Where two links of a robot arm meet, six screws on each side of the joint are in plain view. We want a cover strip over them that a technician can take off and put back by hand with the arm assembled. Each robot has four such joints, so 400 a year.

Measure along the joint from the fixed link's edge. The fixed ring is 89 mm across from 0 to 14 mm, with flat screw heads 6.7 mm across at 7. The turning ring, also 89 across, runs from 15 to 29, with its screws at 22. On both sides the painted links continue at 92 mm diameter, and the strip should lie flush with them. It must stay with the fixed ring and not rub on the other, which turns.

I make it a thin split ring in PA12, printed from powder: tough enough to be sprung open again and again, and without a tool.

Outside it is 92 mm, flush with the links, and the bore is 89.6, so the wall is 1.2 mm and the turning ring has 0.3 of air. The strip runs from 0.2 to 28.6, which keeps both edges off the links.

Two small beads inside, at 1.2 and 12.5 mm, are 89 across, like the fixed ring, and rest on it on either side of its screw heads. Nothing grips the turning ring.

The beads don't hold the strip, and tighter ones wouldn't either. At 88.4 across, sprung by 0.3 on the radius, they would open the slit by 2π x 0.3 = 1.9 mm, which takes only 1.9 x 1700 x 5.2 / (3π x 45.4³) = 0.02 N at its ends (1700 MPa, 5.2 mm⁴), and the strip weighs 0.1 N. It could wander until it rubbed on the turning link, and it would stand 0.3 proud of both links. So removable double-sided tape, 0.3 thick and 8 wide, lies in the gap between the beads and holds the strip to the fixed ring between the screw heads; it is renewed each time the strip is put back.

A 2 mm slit lets the strip open and go on from the side, and lets a fingernail lift an end off the tape, for which 0.6 mm would be too narrow. Even bent flat, the beads' tips, 0.88 mm from the section's neutral axis, would see only 0.88 / 45.4 = 1.9 % strain, which PA12 stands.

The part in build123d (millimetres):

```python
"""Large band. A slit band that is sprung over the radial screws. Two beads rest on the fixed ring; it clears the turning ring."""

from types import SimpleNamespace as Sizes
from build123d import *

SLIT = 2  # lets a fingernail lift an end
BREAK = 0.3  # broken edge
LARGE = Sizes(
    name="Large", skin=46, band=29, collar=3, cap=40, rated=32, peak=74, speed=80, motor="65 W, 0.45 N m, 1 N m peak at 8 A, 0.9 ohm",
    sleeve=44.5, spigot=43, seat=41, stop=40.2, neck=40, lap=10, shoulder=4, radial_screws=6, radial_at=7,
    housing_rear=-8.5, shield=2, stator=34, stator_bore=20, winding=32.5, stack=(-3, 5), coils=(-6.5, 9.5), rear_circle=37.3, rear_screw=3, rear_length=12,
    shaft=10, shaft_bore=8, shaft_end=-20, bearing="6704", bearing_seat=13.5, bearing_width=4, front_bearing=10, rear_bearing=-11,
    cam_flange=16, cam_seat=15.5, cam_circle=12.8, cam_screw=2.5, cam_length=8, cam_hub=3.5, cam_width=6,
    gear_size=17, gear_rating="51 N m average, 143 momentary", gear=30, teeth=21.7, gear_pilot=24, pilot=2.5, gear_z=(19, 25.5), gear_circle=27, gear_screw=3, gear_heads=14.5,
    cup_floor=42.5, boss=13.6, boss_z=(40, 45.5), hub=15, hub_circle=10, hub_screw=4,
    carrier_top=36, roller=(25, 33), roller_z=(38, 46), thread=48, nut=28, seal=18.5, nut_hole=2,
    output_bore=35.4, output_top=50, flange=39.5, plate=4, rim_circle=36.5, rim_screws=8, rim_screw=("ISO7380", 3, 10), windows=(17.5, 28.5), spoke=9,
    track=-22.5, cover_pilot=28, cover=30.5, post=3.9, slip=11, slip_length=42, slip_rings="24 rings of 24 V 2 A",
    grams=dict(stator=150, rotor=62, ring=62, cup=36, cam=43, inner=36, outer=44, race=3, bush=1.3, dowel=1.2, slip=26),
)


def chamfered(corners):
    """The points of a turned section (r, z); a third number chamfers that corner."""
    points = []
    for before, corner, after in zip(corners[-1:] + corners[:-1], corners, corners[1:] + corners[:1]):
        here = Vector(corner[:2])
        ends = [here + (Vector(other[:2]) - here).normalized() * corner[2] for other in (before, after)] if len(corner) > 2 else [here]
        points += [(round(end.X, 4), round(end.Y, 4)) for end in ends]
    return points


def half_section(corners):
    """A sketch to revolve about Z."""
    return Plane.XZ * Face(Wire.make_polygon(chamfered(corners)))


def ring_top(m):
    return m.band / 2 - 0.5


m = LARGE

bore, bead = m.sleeve + 0.3, m.sleeve  # removable tape, 0.3 thick and 8 wide, lies between the beads and holds the band
beads = [corner for z in (ring_top(m) - 1.5, 1.2) for corner in ((bore, z + 0.8), (bead, z + 0.4), (bead, z - 0.4), (bore, z - 0.8))]
with BuildPart() as band:
    revolve(half_section([(bore, 0.2), (m.skin, 0.2, BREAK), (m.skin, m.band - 0.4, BREAK), (bore, m.band - 0.4), *beads]), Axis.Z)
    Box(m.skin + 1, SLIT, m.band, align=(Align.MIN, Align.CENTER, Align.MIN), mode=Mode.SUBTRACT)

result = band.part
```
